- Gives a small toy wheel its grip; five go round each of six wheels.
- Datum: the wheel's axis, and the inner side of the lip at the drum's outer edge.
- Drum: 11.5 mm radius, 11.4 mm wide up to the lip, which stands 12.9 mm from the axis. The finished wheel must measure 26 mm.
- Five ribs across the drum, 1.15 mm thick and 72° apart, divide it. Midway between them a short rib runs 2.9 mm in from the lip, 2.1 mm wide there and 1.3 at its end.
- Grip: a friction of at least 0.4 on dry floors and card, at about 0.11 N a wheel.
- A child fits it without liquid glue.
- 3,000,000 a year.

Three million a year of a flat, soft piece suits die-cutting from sheet. I choose adhesive-backed foam: it bends round the drum by hand, sticks without liquid glue, and should reach a friction of 0.4, which is to be tested. Rubber mouldings would need a mould and a way to hold them on.

The sheet is 1.5 mm thick, which brings the 11.5 mm drum to 13 and keeps the foam 0.1 mm proud of the lip. Each pad covers 66° of the 72° pitch, so it just fits between two ribs. It is 11 mm wide.

A tapered notch in one edge, 3 mm deep, 2.4 wide at the mouth and 1.6 at the tip, goes over the short rib with 0.15 mm on either side. It centres the pad and shows which edge belongs at the lip.

The part in build123d (millimetres):

```python
"""Tread pad, bent as it lies on the drum. z is the wheel's axis, from the drum's end away from the lip; the lip's inner side is at z = 11.4, 0.05 past the pad's notched edge."""

from math import radians, tan
from build123d import *

DRAFT = 0.8
WHEEL_D = 26
WHEEL_WIDTH = 12.8
DRUM_R = 11.5
PAD_THICKNESS = 1.5
PAD_WIDTH = 11
PAD_ARC = 66
PAD_NOTCH = (3, 2.4, 1.6)
PAD_TOP = WHEEL_WIDTH - 1.45
CUT = Mode.SUBTRACT


def polygon(points, plane=Plane.XY):
    return plane * Face(Wire.make_polygon([(*p, 0) for p in points]))


def inset(points, by):
    """The corners of a polygon whose sides have all moved inward."""
    turn = 1 if sum(a[0] * b[1] - b[0] * a[1] for a, b in zip(points, [*points[1:], points[0]])) > 0 else -1
    corners = []
    for a, b, c in zip([points[-1], *points[:-1]], points, [*points[1:], points[0]]):
        n, m = (Vector(p[1] - q[1], q[0] - p[0]).normalized() * turn for p, q in ((a, b), (b, c)))
        corners.append(tuple(Vector(*b) + (n + m) * (by / (1 + n.dot(m))))[:2])
    return corners


def prism(points, z0, z1, mode=Mode.ADD, draft=DRAFT, edge=0, place=Location()):
    """A polygon at z0 drawn to z1 with draft; edge chamfers that end."""
    way, lean = (1 if z1 > z0 else -1), (abs(z1 - z0) - edge) * tan(radians(draft))
    levels = [(z0, 0), (z1 - way * edge, lean), *([(z1, lean + edge)] if edge else [])]
    rings = [[Vector(*p, z) for p in inset(points, by)] for z, by in levels]
    sides = [(a[k - 1], a[k], b[k], b[k - 1]) for a, b in zip(rings, rings[1:]) for k in range(len(points))]
    add(place * Solid(Shell([Face(Wire.make_polygon(c)) for c in (rings[0], *sides, rings[-1])])).fix(), mode=mode)


def rect(x0, x1, y0, y1):
    return [(x0, y0), (x1, y0), (x1, y1), (x0, y1)]


def sector(r0, r1, a0, a1, z0, z1, at=(0, 0), mode=Mode.ADD):
    add(Pos(*at) * Rot(0, 0, a0) * Solid.revolve(polygon(rect(r0, r1, z0, z1), Plane.XZ), a1 - a0, Axis.Z), mode=mode)


top = PAD_TOP
depth, mouth, tip = PAD_NOTCH
with BuildPart() as pad:
    sector(DRUM_R, DRUM_R + PAD_THICKNESS, -PAD_ARC / 2, PAD_ARC / 2, top - PAD_WIDTH, top)
    prism([(-mouth / 2, top), (-tip / 2, top - depth), (tip / 2, top - depth), (mouth / 2, top)], DRUM_R - 1, WHEEL_D, CUT, 0, place=Plane.YZ.location)

result = pad.part
```
